Needed: one side of the fitting that ties a landing leg to a crossbar on a spraying aircraft. A matching piece closes the fitting from the other side of the plane through both tube axes.

- Datum: where the two axes cross.
- Leg: 30 mm tube, running through. Crossbar: 25 mm tube, ending 24 mm from the datum. It rises 16.7° from the leg's square, toward the leg's upper end.
- Both tubes have 4.3 mm holes square to the common plane: 22 mm up the leg, and 44 mm along the bar.
- M4 × 45 cap screws with lock nuts 5 mm high, used all over the landing gear, pass through these holes.
- Hard landings pull 420 N along the bar and press 370 N down on it.
- The owner must be able to take the joint apart.
- Mud, chemicals, washing. 24,000 a year.

Two tubes at an odd angle would need a fitted weld, and the owner could not undo it. A moulded half shell takes the angle from its tool and comes off with two screws. Glass-filled nylon, PA6-GF30, has the stiffness to clamp.

The shell is 3 mm thick. It holds the leg over 64 mm and reaches 58 mm along the bar, well past the screw at 44 mm. Its edge stops 0.3 mm short of the common plane, so the screws squeeze the tubes before the halves can touch.

A boss round each hole ends 18.5 mm from the plane. Two halves make 37 mm, the nut adds 5 mm, and the 45 mm screw stands 3 mm out. The boss also gives the screw 6 mm of bearing beside the bar: 210 N, this half's share of the pull, on 4 × 6 mm is about 9 MPa. The bores are open to one side, so the mould needs no slides.

CAD program (FreeCAD, mm):

```python
"""Tee right."""

import math
import FreeCAD as App
import Part
from FreeCAD import Vector

CAST_DRAFT = 2
CORE_DRAFT = 3
MOULD_DRAFT = 1


def sin(degrees):
    return math.sin(math.radians(degrees))


def tan(degrees):
    return math.tan(math.radians(degrees))


SPLAY = 24
LEG_D = 30
LEG_RAKE = math.degrees(math.asin(sin(SPLAY) * sin(45)))  # of the crossbar against the leg's square
TEE_SCREW = 22
TEE_LENGTH = 64
TEE_BRANCH = 58
TEE_SEAT = 18.5
CROSSBAR_D = 25
CROSSBAR_SCREW = 44

X = Vector(1, 0, 0)
Y = Vector(0, 1, 0)
Z = Vector(0, 0, 1)


def drafted_block(width, height):
    """A block from the gap at y = 0.3 toward +y, narrowing as it goes."""
    depth = 20
    x, z = width / 2, height / 2
    inset = depth * tan(CAST_DRAFT)
    return Part.makeWedge(-x, 0.3, -z, -z + inset, -x + inset,
                          x, 0.3 + depth, z, z - inset, x - inset)


def raked():
    """From a fitting on the leg (z up the leg) to the level line through it (x toward the other leg)."""
    return App.Rotation(Y, -LEG_RAKE)


def make_tee_left():
    """Half of the shell that two screws draw onto leg and crossbar; its open side faces -y."""
    screws = [Vector(0, 0, TEE_SCREW), raked().multVec(Vector(CROSSBAR_SCREW, 0, 0))]
    rake = App.Placement(Vector(), raked()).toMatrix()

    branch = Part.makeCylinder(CROSSBAR_D / 2 + 3, TEE_BRANCH + 1, Vector(), X)
    branch = branch.common(drafted_block(2 * TEE_BRANCH, 50))

    tee = Part.makeCylinder(LEG_D / 2 + 3, 2 * TEE_LENGTH, Vector(0, 0, -TEE_LENGTH), Z)
    tee = tee.common(drafted_block(50, TEE_LENGTH))
    tee = tee.fuse(branch.transformed(rake)).removeSplitter()

    for at in screws:
        height = TEE_SEAT - 8
        boss = Part.makeCone(10.5 / 2, 10.5 / 2 - height * tan(CORE_DRAFT), height, at + Y * 8, Y)
        hole = Part.makeCone(4.4 / 2 + TEE_SEAT * tan(MOULD_DRAFT), 4.4 / 2, TEE_SEAT, at, Y)
        tee = tee.fuse(boss).removeSplitter().cut(hole)

    tee = tee.cut(Part.makeCylinder(LEG_D / 2, 2 * TEE_LENGTH, Vector(0, 0, -TEE_LENGTH), Z))
    bore = Part.makeCylinder(CROSSBAR_D / 2, TEE_BRANCH + 2, Vector(), X)
    return tee.cut(bore.transformed(rake)).removeSplitter()


tee = make_tee_left().mirror(Vector(), Y)

result = tee
Part.show(result)
```
